This gear wheel drives the innermost of three nested shafts in a robot's elbow gearbox, at up to 2,500 rpm and about 25 N m at peak, in grease. Taking the rear face of the shaft's 6802 bearing (15 × 24 × 5) as zero and forward as positive, the wheel sits behind it on a 15 mm shaft with a 5 × 5 × 16 key centred at -14 mm and a circlip at -24, and must hold the bearing's inner ring forward; the bearing lies inside another shaft, which turns at its own speed, ends at -3 and has a snap ring of 21.2 mm inner diameter. The motor's pinion has 45 teeth of module 2, stands 99 mm away and covers -25 to -6, and the yearly need is 4,000.

A centre distance of 99 mm and a 45-tooth pinion leave 2 × 99 / 2 - 45 = 54 teeth. The face is 17 mm wide, 1 mm inside the pinion at each end, so the full width stays in mesh if the parts shift a little.

The tooth force is 25 / 0.054 = 460 N, and root bending comes to about 35 MPa. Wear on the flanks matters more than strength, so the wheel is 16MnCr5, forged, turned, hobbed, carburised and ground.

The front is stepped to reach the bearing. A 30 mm hub stops 1 mm short of the neighbouring shaft. From there a 17.8 mm nose enters that shaft, passes its snap ring with 1.7 mm to spare and bears on the inner ring alone. The keyway is broached right through, so it also slits the nose, which carries no torque. The bore is ground to 14.99 mm for a light shrink fit.

The part in build123d (millimetres):

```python
"""J6 wheel. z runs forward, as in the brief, but the rear face of the 6802 bearing lies at z = -81."""

import math
from collections import namedtuple
from functools import cache
from itertools import groupby
from build123d import *

STOCK = 4
SLIP = 0.04
SEAT = 0.01
BACKLASH = 0.12
PITCH = {3: 0.5, 4: 0.7, 5: 0.8, 6: 1, 8: 1.25, 10: 1.5, 12: 1.75, 16: 2, 20: 2.5}
CENTRE = [(0, 0)]


def polar(radius, angle):
    return radius * math.cos(math.radians(angle)), radius * math.sin(math.radians(angle))


def up(x=0, y=0, z=0):
    return Plane((x, y, z), (1, 0, 0), (0, 0, 1))


def on(plane, x=0, y=0, z=0, turn=0):
    return Plane(plane.location * Pos(x, y, z) * Rot(0, 0, turn))


Gear = namedtuple("Gear", "module teeth")
Key = namedtuple("Key", "width height length seat")  # DIN 6885 A; seat: depth in the shaft
J4_WHEEL = Gear(2, 77)
WRIST_WHEEL = Gear(2, 54)
KEY_8 = Key(8, 7, 32, 4)
KEY_6 = Key(6, 6, 14, 3.5)
KEY_5 = Key(5, 5, 16, 3)
FOREARM_BEARINGS = (3, 590)
WHEEL_Z = {"J4": (-52, -34, FOREARM_BEARINGS[0]), "J5": (-79, -62, -54), "J6": (-105, -88, -81)}  # rear face, end of teeth, end of nose
SHAFT_END = {"J4": -58, "J5": -84, "J6": -109}  # at the rear


def outline(corners):
    """A face through corners (x, y), or (x, y, radius) where they are rounded."""
    stretches = []
    for before, corner, after in zip(corners[-1:] + corners[:-1], corners, corners[1:] + corners[:1]):
        here = Vector(*corner[:2])
        if len(corner) < 3 or not corner[2]:
            stretches.append([here])
            continue
        a, b = (Vector(*before[:2]) - here).normalized(), (Vector(*after[:2]) - here).normalized()
        half = math.radians(a.get_angle(b)) / 2
        leg, bulge = corner[2] / math.tan(half), corner[2] / math.sin(half) - corner[2]
        stretches.append([here + a * leg, here + (a + b).normalized() * bulge, here + b * leg])
    return closed(stretches)


def wrapped(circles):
    """A face whose edge wraps circles (x, y, radius) anticlockwise, like a belt; a negative radius makes a hollow."""
    normals = [math.degrees(math.atan2(b[1] - a[1], b[0] - a[0]) - math.acos((a[2] - b[2]) / math.dist(a[:2], b[:2])))
               for a, b in zip(circles, circles[1:] + circles[:1])]
    stretches = []
    for (x, y, r), first, last in zip(circles, normals[-1:] + normals[:-1], normals):
        swing = (last - first) % 360 if r > 0 else -((first - last) % 360)
        stretches.append([Vector(x, y) + Vector(*polar(r, first + swing * k / 2)) for k in range(3)])
    return closed(stretches)


def closed(stretches):
    edges = []
    for this, following in zip(stretches, stretches[1:] + stretches[:1]):
        if len(this) == 3:
            edges.append(Edge.make_three_point_arc(*this))
        if (following[0] - this[-1]).length > 1e-6:
            edges.append(Edge.make_line(this[-1], following[0]))
    sketch = Face(Wire(edges))
    return sketch if sketch.normal_at().Z > 0 else closed([s[::-1] for s in stretches[::-1]])


def oblong(x0, y0, x1, y1, radius=0):
    return outline([(x0, y0, radius), (x1, y0, radius), (x1, y1, radius), (x0, y1, radius)])


def centred(width, height, radius=0):
    return oblong(-width / 2, -height / 2, width / 2, height / 2, radius)


def prism(plane, sketch, height, mode=Mode.ADD):
    extrude(sketch.moved(plane.location), height, dir=plane.z_dir, mode=mode)


def lathe(plane, profile, mode=Mode.ADD, spots=CENTRE):
    """A profile (r, z[, corner radius]) revolved about a plane's normal, at each spot."""
    with BuildPart() as feature:
        revolve(outline(profile).moved(Plane.XZ.location), Axis.Z)
    add([feature.part.moved(plane.location * Pos(x, y)) for x, y in spots], mode=mode)


def sleeve(plane, d, z0, z1, bore=0, mode=Mode.ADD, spots=CENTRE):
    lathe(plane, [(bore / 2, z0), (d / 2, z0), (d / 2, z1), (bore / 2, z1)], mode, spots)


Pad = namedtuple("Pad", "name plane width height radius over", defaults=(10, STOCK + 1))
Round = namedtuple("Round", "name plane d depth cored over lead", defaults=(0, 0, 0))  # a lead-in chamfer marks a fit
Spigot = namedtuple("Spigot", "name plane d height out")  # the face is cleared as far as the diameter "out"
BackFace = namedtuple("BackFace", "name plane r0 r1 depth width")  # behind a flange, cut from the side
Groove = namedtuple("Groove", "name plane bore d depth width")  # in a bore, from that depth on
Drill = namedtuple("Drill", "name plane spots d depth over", defaults=(0,))
Sink = namedtuple("Sink", "name plane spots d over")
Ream = namedtuple("Ream", "name plane spots d depth over", defaults=(0,))
Tap = namedtuple("Tap", "name plane spots d depth over pitch pilot", defaults=(0, None, None))
Slot = namedtuple("Slot", "name plane length width depth")
Pocket = namedtuple("Pocket", "name plane spots radius depth")  # its wall wraps a circle at each spot


def pilot_hole(tap):
    """Diameter and depth of the hole that is drilled for a thread."""
    pitch = tap.pitch or PITCH[tap.d]
    return round(tap.d - pitch + 0.01, 1), tap.pilot or tap.depth + 2 * pitch


def machine(cuts):
    for cut in cuts:
        match cut:
            case Pad():
                prism(cut.plane, centred(cut.width, cut.height, cut.radius), cut.over, Mode.SUBTRACT)
            case Slot():
                prism(on(cut.plane, z=-cut.depth), centred(cut.length, cut.width, cut.width / 2), cut.depth + 1, Mode.SUBTRACT)
            case Pocket():
                prism(on(cut.plane, z=-cut.depth), wrapped([(x, y, cut.radius) for x, y in cut.spots]), cut.depth + 1, Mode.SUBTRACT)
            case Round():
                r = cut.d / 2
                mouth = [(r, -cut.lead), (r + cut.lead, 0), (0, 0)] if cut.lead else [(r, cut.over), (0, cut.over)]
                lathe(cut.plane, [(0, -cut.depth), (r, -cut.depth), *mouth], Mode.SUBTRACT)
            case Spigot():
                r, top = cut.d / 2, cut.height
                lathe(cut.plane, [(r, 0), (cut.out / 2, 0), (cut.out / 2, top), (r - 0.5, top), (r, top - 0.5)], Mode.SUBTRACT)
            case BackFace():
                sleeve(cut.plane, 2 * cut.r1 + 2, -cut.depth - cut.width, -cut.depth, 2 * cut.r0, Mode.SUBTRACT)
            case Groove():
                sleeve(cut.plane, cut.d, -cut.depth - cut.width, -cut.depth, mode=Mode.SUBTRACT)
            case Drill() | Ream():
                sleeve(cut.plane, cut.d, -cut.depth, cut.over, mode=Mode.SUBTRACT, spots=cut.spots)
            case Sink():
                sleeve(cut.plane, cut.d, 0, cut.over, mode=Mode.SUBTRACT, spots=cut.spots)
            case Tap():
                d, depth = pilot_hole(cut)
                profile = [(0, -depth), (d / 2, -depth), (d / 2, -cut.depth), (cut.d / 2, -cut.depth), (cut.d / 2, cut.over), (0, cut.over)]
                lathe(cut.plane, profile, Mode.SUBTRACT, cut.spots)


Turned = namedtuple("Turned", "outside inside grooves teeth keyways threads cuts undercuts spline", defaults=[()] * 8)


def steps(z, *lands, edge=0.5, bore=False):
    """A stepped profile from z on, each land (diameter, z at its end), with its outer corners chamfered."""
    way, profile = -1 if bore else 1, []
    for k, (d, end) in enumerate(lands):
        first = k == 0 or way * (d - lands[k - 1][0]) > 5 * edge
        last = k == len(lands) - 1 or way * (d - lands[k + 1][0]) > 5 * edge
        c = edge if end - z > 3 * edge else 0
        profile += [(d - 2 * way * c, z), (d, z + c)] if first and c else [(d, z)]
        profile += [(d, end - c), (d - 2 * way * c, end)] if last and c else [(d, end)]
        z = end
    return profile


def bores(z, *lands, edge=0.5):
    return steps(z, *lands, edge=edge, bore=True)


def tip(gear):
    return gear.module * (gear.teeth + 2)


def flank(module, teeth):
    """Radius and half tooth angle of a 20 degree involute: at the root, and at three places up to the tip."""
    pitch_r = module * teeth / 2
    base_r, root_r = pitch_r * math.cos(math.radians(20)), pitch_r - 1.25 * module

    def involute(r):
        angle = math.acos(min(base_r / r, 1))
        return math.tan(angle) - angle

    half = (math.pi * module / 2 - BACKLASH) / (2 * pitch_r) + involute(pitch_r)
    return [(r, math.degrees(half - involute(r))) for r in (root_r, max(root_r, base_r), pitch_r, pitch_r + module)]


@cache
def gear_face(gear):
    """A spur gear's outline, with a tooth on +x."""
    root, *side = flank(*gear)
    stretches = []
    for k in range(gear.teeth):
        at = 360 * k / gear.teeth
        stretches += [[Vector(*polar(root[0], at - root[1]))], [Vector(*polar(r, at - a)) for r, a in side],
                      [Vector(*polar(r, at + a)) for r, a in side[::-1]], [Vector(*polar(root[0], at + root[1]))]]
    return closed(stretches)


def spline_bore(spline):
    """Corners of the bore that slides over a spline."""
    side = [(r + SLIP / 2, a + math.degrees(SLIP / r)) for r, a in flank(*spline)]
    tooth = [(r, -a) for r, a in side] + side[::-1]
    return [polar(r, 360 * k / spline.teeth + a) for k in range(spline.teeth) for r, a in tooth]


def keyway_top(key, bore):
    return bore / 2 + key.height - key.seat + 0.3


def wheel(gear, z, bore, hub, nose, key, mouth):
    """A wrist shaft's wheel, whose nose enters the mouth of the next bore and bears on the inner ring of that shaft's bearing."""
    return Turned(steps(z[0], (tip(gear), z[1]), (hub, mouth - 1), (nose, z[2]), edge=0), bores(z[0], (bore, z[2]), edge=0.3), (), [(gear, *z[:2])],
                  [(key, bore, z[0], z[2])])


WHEELS = {"J4": wheel(J4_WHEEL, WHEEL_Z["J4"], 60 - SEAT, 80, 69, KEY_8, FOREARM_BEARINGS[0]),
          "J5": wheel(WRIST_WHEEL, WHEEL_Z["J5"], 35 - SEAT, 52, 38.5, KEY_6, SHAFT_END["J4"]),
          "J6": wheel(WRIST_WHEEL, WHEEL_Z["J6"], 15 - SEAT, 30, 17.8, KEY_5, SHAFT_END["J5"])}
spec = WHEELS["J6"]

ends = [(0, spec.outside[0][1]), (0, spec.outside[-1][1])]
with BuildPart() as piece:
    lathe(up(), [ends[0], *[(d / 2, z) for d, z in spec.outside], ends[1]])
    for d, z0, z1 in spec.grooves:
        sleeve(up(), 400, z0, z1, d, Mode.SUBTRACT)
    for gear, z0, z1 in spec.teeth:
        sleeve(up(), tip(gear) + 2, z0, z1, mode=Mode.SUBTRACT)
        prism(up(z=z0), gear_face(gear), z1 - z0)
        for (low, start), (high, end) in map(sorted, zip(spec.outside, spec.outside[1:])):
            if low < high and start in (z0, z1) and z0 < end < z1:  # the blank's chamfer stays on the teeth
                lathe(up(), [(low / 2, start), (high - low / 2, start), (high - low / 2, 2 * end - start)], Mode.SUBTRACT)
    for hollow, part in groupby(spec.inside, lambda corner: corner[0] > 0):
        if hollow:
            bore = [(d / 2, z) for d, z in part]
            lathe(up(), [(0, bore[0][1]), *bore, (0, bore[-1][1])], Mode.SUBTRACT)
    for d, z0, z1 in spec.undercuts:
        sleeve(up(), d, z0, z1, mode=Mode.SUBTRACT)
    if spec.spline:
        prism(up(z=ends[0][1]), outline(spline_bore(spec.spline)), ends[1][1] - ends[0][1], Mode.SUBTRACT)
    for key, bore, z0, z1 in spec.keyways:
        prism(up(z=z0), oblong(0, -key.width / 2, keyway_top(key, bore), key.width / 2), z1 - z0, Mode.SUBTRACT)
    machine(spec.cuts)

result = piece.part
```
